Each arm of our quadrotor is an upright aluminium blade, 2.5 mm thick, that arches over its motor. We need the flat piece beneath it that carries the motor and steadies the arm sideways. Distances run outward from the robot's centre.

- The blade's lower edge has 1.5 mm deep tabs at 56–68, 96–108 and 149–159 mm, to be bonded. Between the last two it is open. A notch in the edge at 84 mm lets a cable tie pass.
- The motor's axis is at 129 mm. Its pilot is 29 mm across, and four M2.5 screws sit on a 37 mm circle, at 45° to the arm.
- The hub's base plate ends at 41.5 mm in the same plane.
- Six 1.6 mm motor wires lie side by side underneath, at 1.8 mm pitch.

The motor pulls up with 7.4 N. With its propellers it weighs 80 g, so a hard landing at 130 m/s² pulls it down with 10.4 N. It works indoors, beside the rotors. Forty a year.

Carrying 10.4 N is easy. Across the motor hole 15.8 mm of material remains. Over the 41 mm between the arch's feet the bending stress is 10.4 × 41/4 / 5.9 = 18 MPa. Phenolic laminate 1.5 mm thick takes that, weighs half as much as aluminium, and leaves the blade's tabs flush. It is drilled and routed from sheet.

The strip is 12 mm wide, which covers the six wires (10.6 mm) with room for a cable tie. Lying flat, it roughly doubles the sideways stiffness of the thin blade. It also ties the arch's two feet together across the motor.

Around the motor it widens to a 45 mm disc, blended with 8 mm radii. The 29.2 mm hole centres the pilot, and four 2.7 mm holes take the screws. Three slots, 2.7 mm wide with round ends beyond the tabs, take the blade. The inner end stops at 42 mm, just clear of the base plate.

The part in FreeCAD (millimetres):

```python
"""Arm flange. Stiffens the spar sideways, ties the feet of its arch and carries the motor."""

import math

import FreeCAD as App
import Part
from FreeCAD import Vector

THIN, THICK = 1.5, 2.5
SLOT_PLAY = 0.2  # room for the sheet's scatter and the epoxy in a slot
M25_CLEAR = 2.7
MOTOR_R = 129
FLANGE_TABS = [(56, 68), (96, 108), (149, 159)]
FLANGE_W, FLANGE_FROM, FLANGE_TO, FLANGE_D = 12, 42, 165, 45
PILOT_D = 29
EAR_R = 18.5


def slot(a, b, width):
    """A slot along x with its end arcs centred on a and b."""
    r = width / 2
    wire = Part.Wire([
        Part.makeLine(Vector(a, -r, 0), Vector(b, -r, 0)),
        Part.Arc(Vector(b, -r, 0), Vector(b + r, 0, 0), Vector(b, r, 0)).toShape(),
        Part.makeLine(Vector(b, r, 0), Vector(a, r, 0)),
        Part.Arc(Vector(a, r, 0), Vector(a - r, 0, 0), Vector(a, -r, 0)).toShape(),
    ])
    return Part.Face(wire).extrude(Vector(0, 0, THIN))


bar = Part.makeBox(FLANGE_TO - FLANGE_FROM, FLANGE_W, THIN, Vector(FLANGE_FROM, -FLANGE_W / 2, 0))
bar = bar.makeFillet(2, [e for e in bar.Edges if e.BoundBox.ZLength > THIN / 2])

motor = Vector(MOTOR_R, 0, 0)
flange = bar.fuse(Part.makeCylinder(FLANGE_D / 2, THIN, motor)).removeSplitter()
corners = [
    e for e in flange.Edges
    if e.BoundBox.ZLength > THIN / 2 and abs(e.CenterOfMass.x - MOTOR_R) < FLANGE_D / 2
]
flange = flange.makeFillet(8, corners)

holes = [Part.makeCylinder(PILOT_D / 2 + 0.1, THIN, motor)]
for angle in (45, 135, 225, 315):
    t = math.radians(angle)
    ear = motor + Vector(EAR_R * math.cos(t), EAR_R * math.sin(t), 0)
    holes.append(Part.makeCylinder(M25_CLEAR / 2, THIN, ear))
for a, b in FLANGE_TABS:
    holes.append(slot(a, b, THICK + SLOT_PLAY))

result = flange.cut(holes)
Part.show(result)
```
